The battery of a spraying drone, 136 wide, 214 long, 74 high and 4.2 kg, rides on top of a plastic tank. Design what it stands in.

Take y = 0 at the front pair of M4 inserts, which are at x = ±28; the rear pair is at y = 183. The inserts are brass, 8 mm across, and flush with the floor of the tank's recess. As moulded, their spacing scatters by 2.3 mm lengthwise, and the tank grows in the sun. Flanged screws with 9.4 mm heads, 2.2 high, go in from above.

The battery reaches from y = -17 to 197, on two rubber pads, 20 x 190 x 4 mm, at x = ±55. A strap holds it down and sideways; you stop it from sliding fore and aft. It is changed many times a day, from the front. The tank's recess is 150 wide, 11 deep, ends at y = 211 and is open in front. Spray must not pool. 400 yearly.

The battery needs a stop at each end that a hand can lift it over. I cut the tray from 2 mm 5052-H32 by laser and bend up three lips; this alloy takes a 2 mm inside radius well. One lip runs across the back. Two, each 39 mm wide, stand in front, with a flat tab between them and 4 mm relief slots beside it, so that the bends don't tear.

The lips are 10 mm high overall. Over tray and pads they overlap the battery's ends by 4 mm: enough to stop it, and little to lift over. There is 1 mm of play at each end.

The front holes are 5.5 mm round and fix the tray's place. The rear ones are slots of 5.5 x 10 mm along the tray, which take up the moulding scatter and the tank's growth. Both stay narrower than the inserts, so the tray bears on brass. The screw heads lie below the pads' tops. I cut no drain slots: the tray lies flat on the recess's floor, which would close them from below, and each would hold a puddle 2 mm deep. Spray runs off the plain sheet at its open sides and front.

The model, in FreeCAD:

```python
"""Battery tray. A lip behind the battery, and one in front of it on each side of the flat tab.

Here y = 0 lies 135 mm behind the front inserts, and z = 0 on the recess's floor.
"""

import math

import FreeCAD as App
import Part
from FreeCAD import Vector

FLOAT_HOLE, FLOAT_SLOT_L = 5.5, 10  # round the tray's M4 screws, for the tank's shrinkage and its growth in the sun
TRAY_HOLES, TRAY_SLOTS = ([(x, y) for x in (-28, 28)] for y in (-135, 48))
TRAY_T, TRAY_HALF_X, TRAY_TAB, TRAY_RELIEF = 2, 69, (52, 20), 4
LIP_H, LIP_PLAY, LIP_BEND_R, LIP_CORNER_R = 10, 1, 2, 3  # the battery is lifted over the front lips
BATTERY, BATTERY_Y = (136, 214, 74), -45
TRAY_Y = [BATTERY_Y + end * (BATTERY[1] / 2 + LIP_PLAY - LIP_BEND_R) for end in (-1, 1)]  # where the bends begin


def slot(x, y, length, width):
    """A slot along y through the tray, centred on (x, y)."""
    r = width / 2
    h = length / 2 - r
    a, b = Vector(x + r, y - h, 0), Vector(x + r, y + h, 0)
    c, d = Vector(x - r, y + h, 0), Vector(x - r, y - h, 0)
    wire = Part.Wire([
        Part.LineSegment(a, b).toShape(),
        Part.Arc(b, Vector(x, y + h + r, 0), c).toShape(),
        Part.LineSegment(c, d).toShape(),
        Part.Arc(d, Vector(x, y - h - r, 0), a).toShape(),
    ])
    return Part.Face(wire).extrude(Vector(0, 0, TRAY_T))


def tray_outline(lip):
    """The tray laid flat, with lips of this length beyond the start of their bends."""
    (front, rear), tab = TRAY_Y, TRAY_TAB[0] / 2
    plate = Part.makeBox(2 * TRAY_HALF_X, rear - front + 2 * lip, TRAY_T, Vector(-TRAY_HALF_X, front - lip, 0))
    plate = plate.fuse(Part.makeBox(TRAY_TAB[0], 2 * TRAY_TAB[1], TRAY_T, Vector(-tab, front - TRAY_TAB[1], 0)))
    reliefs = [
        slot(side * (tab + TRAY_RELIEF / 2), front + TRAY_RELIEF - TRAY_TAB[1], 2 * TRAY_TAB[1], TRAY_RELIEF)
        for side in (-1, 1)
    ]
    plate = plate.cut(reliefs).removeSplitter()
    corners = [
        e for e in plate.Edges
        if abs(e.CenterOfMass.z - TRAY_T / 2) < 0.01 and not front - 1 < e.CenterOfMass.y < rear + 1
        and abs(e.Length - TRAY_T) < 0.01
    ]
    plate = plate.makeFillet(LIP_CORNER_R, corners)
    holes = [Part.makeCylinder(FLOAT_HOLE / 2, TRAY_T, Vector(x, y, 0)) for x, y in TRAY_HOLES]
    holes += [slot(x, y, FLOAT_SLOT_L, FLOAT_HOLE) for x, y in TRAY_SLOTS]
    return plate.cut(holes)


def tray_lip(width):
    """Bent up from y = 0 toward +y."""
    outer = LIP_BEND_R + TRAY_T
    x, k = -width / 2, math.sqrt(0.5)
    wire = Part.Wire([
        Part.Arc(Vector(x, 0, 0), Vector(x, outer * k, outer * (1 - k)), Vector(x, outer, outer)).toShape(),
        Part.LineSegment(Vector(x, outer, outer), Vector(x, outer, LIP_H)).toShape(),
        Part.LineSegment(Vector(x, outer, LIP_H), Vector(x, LIP_BEND_R, LIP_H)).toShape(),
        Part.LineSegment(Vector(x, LIP_BEND_R, LIP_H), Vector(x, LIP_BEND_R, outer)).toShape(),
        Part.Arc(
            Vector(x, LIP_BEND_R, outer),
            Vector(x, LIP_BEND_R * k, outer - LIP_BEND_R * k),
            Vector(x, 0, TRAY_T),
        ).toShape(),
        Part.LineSegment(Vector(x, 0, TRAY_T), Vector(x, 0, 0)).toShape(),
    ])
    lip = Part.Face(wire).extrude(Vector(width, 0, 0))
    corners = [
        e for e in lip.Edges
        if abs(e.CenterOfMass.z - LIP_H) < 0.01 and abs(abs(e.CenterOfMass.x) - width / 2) < 0.01
    ]
    return lip.makeFillet(LIP_CORNER_R, corners)


(front, rear), inner = TRAY_Y, TRAY_TAB[0] / 2 + TRAY_RELIEF
lips = [tray_lip(2 * TRAY_HALF_X).translated(Vector(0, rear, 0))]
front_lip = tray_lip(TRAY_HALF_X - inner).rotated(Vector(0, 0, 0), Vector(0, 0, 1), 180)
for side in (-1, 1):
    lips.append(front_lip.translated(Vector(side * (inner + TRAY_HALF_X) / 2, front, 0)))

result = tray_outline(0).multiFuse(lips).removeSplitter()
Part.show(result)
```
